Background: a crop-spraying drone carries each nozzle well below its rotor, on a slim upright. The liquid comes down a separate hose beside it.

- Top: screws onto an M10 x 1 stud, 10 mm long, up to a shoulder. That shoulder is the datum.
- Bottom: takes the nozzle's M10 x 1 stud, 8 mm long, whose shoulder lies 119 below the datum.
- A bought hose clip for a 12 mm round grips it from 4.5 to 10.5 below the datum.
- Load: nozzle and hose, about 0.05 kg, doubled by a hard landing to 1 N in any direction.
- Spray chemicals, sun and washing.
- Yearly need: 2,000. It flies, so every gram counts.

With 1 N at its end, strength is no issue. The clip and the two studs decide the section. The clip wants 12 mm outside. A wall of 1.5 leaves a bore of 9, which is the tapping size for M10 x 1, so stock tube can be threaded without boring.

The piece is 6061 tube, sawn to 119 so that both shoulders seat on its ends. Each end is threaded 12 deep, 2 more than the longer stud. Outside the thread 1 mm of wall remains, enough for a stud that is only tightened by hand tools. The middle stays plain.

A solid rod would weigh more than twice as much for no use. Anodising protects the tube from the sprays, with the threads masked.

The part in FreeCAD (millimetres):

```python
"""Stalk."""

import FreeCAD as App
import Part
from FreeCAD import Vector

STALK_THREAD = 10
STALK_STUD = 10
STALK_D, STALK_WALL, STALK_L = 12, 1.5, 119

bottom = Vector(0, 0, -STALK_L)

tube = Part.makeCylinder(STALK_D / 2, STALK_L, bottom)
bore = Part.makeCylinder(STALK_D / 2 - STALK_WALL, STALK_L + 2, bottom - Vector(0, 0, 1))
top_socket = Part.makeCylinder(STALK_THREAD / 2, STALK_STUD + 2, Vector(0, 0, -(STALK_STUD + 2)))
bottom_socket = Part.makeCylinder(STALK_THREAD / 2, STALK_STUD + 2, bottom)

result = tube.cut(bore).cut(top_socket).cut(bottom_socket).removeSplitter()
Part.show(result)
```
